Design the pointer's shaft for a dial pressure gauge; we build 200,000 a year. It is driven by a toothed sector and must turn ten times as far.

Heights are from the back plate's rear face:
- 0 to 1.0 mm: back plate, 2.0 mm bearing
- 9.5 to 10.5 mm: sector, module 0.3, 140 teeth, 20 degrees, profile shift -0.3, centre distance 23.1 mm
- 11.2 to 13.2 mm: a split collet, bore 3.0 mm, which grips by its own spring
- 13.5 to 15.4 mm: front bearing, 2.0 mm, with a thrust face at 13.5 mm
- 18.0 to 19.5 mm: the pointer hub's 1:12 taper bore, narrowing from 1.81 to 1.68 mm; the hub's front face is at 21.7 mm

The hub is pulled off and tapped on again to set zero, with an estimated 240 N backwards. Tooth load is below 0.1 N. Dry air.

A tenth of 140 teeth is 14. So few would be undercut at 20 degrees, so they get a profile shift of +0.3, which matches the sector's -0.3 and keeps the 23.1 mm centres.

The shaft is turned from free-cutting brass with both pivots in one chucking, then hobbed. The teeth are 2.4 mm long and overlap the 1 mm sector by 0.7 mm each side, so end play cannot uncover it. The shaft beside them stays below the 3.63 mm tooth root, so the hob runs out freely. In front it is 3.03 mm, the collet's seat.

Both pivots are 1.96 mm, with 0.1 mm of end play at each end. The nose tapers 1:12 from 1.96 to 1.51 mm and is 0.01 mm larger than the hub's bore, for grip.

Seating the hub puts 240 N on a 1.82 mm section: 240 / 2.6 = 92 MPa, which this brass takes. The rear shoulder passes it to the back plate.

CAD program (CadQuery, mm):

```python
"""Pinion."""

from math import acos, cos, pi, radians, sin, tan
import cadquery as cq

RUN = 0.04
PRESS = 0.03
END_PLAY = 0.1
POINTER_W = 36
POINTER_T = 0.4
HUB_T = 0.8
MODULE = 0.3
PINION_TEETH = 14
SHIFT = 0.3
BACKLASH = 0.02
PLATE_W = 15.5
PLATE_T = 1
PLATE_GAP = 13
PIVOT_D = 2
SEAT_D = 3
NOSE_D = 1.5
PINION_L = 2.4
NOSE_TAPER, NOSE_GRIP = 1 / 12, 0.01  # zero is set by pulling the hub and tapping it on again
BUSH_BOSS = (3.6, 0.5)
SECTOR_T = 1
LINK_W = 26
PINION_D = MODULE * (PINION_TEETH + 2 + 2 * SHIFT)
BACK_W = PLATE_W + PLATE_T
FRONT_W = BACK_W + PLATE_GAP
SECTOR_W = LINK_W - SECTOR_T
COLLET_W = SECTOR_W + (SECTOR_T + PINION_L) / 2
SHAFT_CHAMFER = 0.1
PINION_NOSE = (NOSE_D + NOSE_GRIP, (PIVOT_D - RUN - NOSE_D - NOSE_GRIP) / NOSE_TAPER)
PINION_STEPS = [(PIVOT_D - RUN, BACK_W + END_PLAY), (SEAT_D, COLLET_W - PINION_L), (PINION_D, COLLET_W),
                (SEAT_D + PRESS, FRONT_W - BUSH_BOSS[1] - END_PLAY), (PIVOT_D - RUN, POINTER_W + POINTER_T + HUB_T - PINION_NOSE[1])]


def polar(radius, angle):
    return radius * cos(angle), radius * sin(angle)


def tooth_gap(teeth, shift):
    """The gap between two 20 degree involute teeth, on the X axis."""
    pressure, pitch_r = radians(20), MODULE * teeth / 2
    base, root, tip = pitch_r * cos(pressure), pitch_r + MODULE * (shift - 1.25), pitch_r + MODULE * (shift + 1.1)
    at_base = (MODULE * (pi / 2 - 2 * shift * tan(pressure)) + BACKLASH) / (2 * pitch_r) - tan(pressure) + pressure
    flank = []
    for r in (base, (base + tip) / 2, tip):
        roll = acos(base / r)
        flank.append(polar(r, at_base + tan(roll) - roll))
    foot = polar(root, at_base)
    other = [(x, -y) for x, y in flank]
    return (
        cq.Workplane("XY", origin=(0, 0, COLLET_W - PLATE_W))
        .moveTo(*foot)
        .lineTo(*flank[0])
        .threePointArc(flank[1], flank[2])
        .lineTo(tip + MODULE, 0)
        .lineTo(*other[2])
        .threePointArc(other[1], other[0])
        .lineTo(foot[0], -foot[1])
        .close()
    )


def stepped_shaft(steps, nose):
    """A shaft that starts at the back plate's rear face."""
    points = [(0, 0), (steps[0][0] / 2 - SHAFT_CHAMFER, 0)]
    start = SHAFT_CHAMFER
    for diameter, end in steps:
        r, z = diameter / 2, end - PLATE_W
        points.append((r, start))
        if end == steps[-2][1]:
            points += [(r, z - SHAFT_CHAMFER), (r - SHAFT_CHAMFER, z)]
        else:
            points.append((r, z))
        start = z
    points += [(nose[0] / 2, start + nose[1]), (0, start + nose[1])]
    return cq.Workplane("XZ").polyline(points).close().revolve(360, (0, 0, 0), (0, 1, 0))


blank = stepped_shaft(PINION_STEPS, PINION_NOSE)
gap = tooth_gap(PINION_TEETH, SHIFT).extrude(-PINION_L).val()
gaps = (
    cq.Workplane("XY")
    .polarArray(0, 180 / PINION_TEETH, 360, PINION_TEETH)
    .eachpoint(lambda loc: gap.moved(loc))
)
pinion = blank.cut(gaps)

result = pinion
```
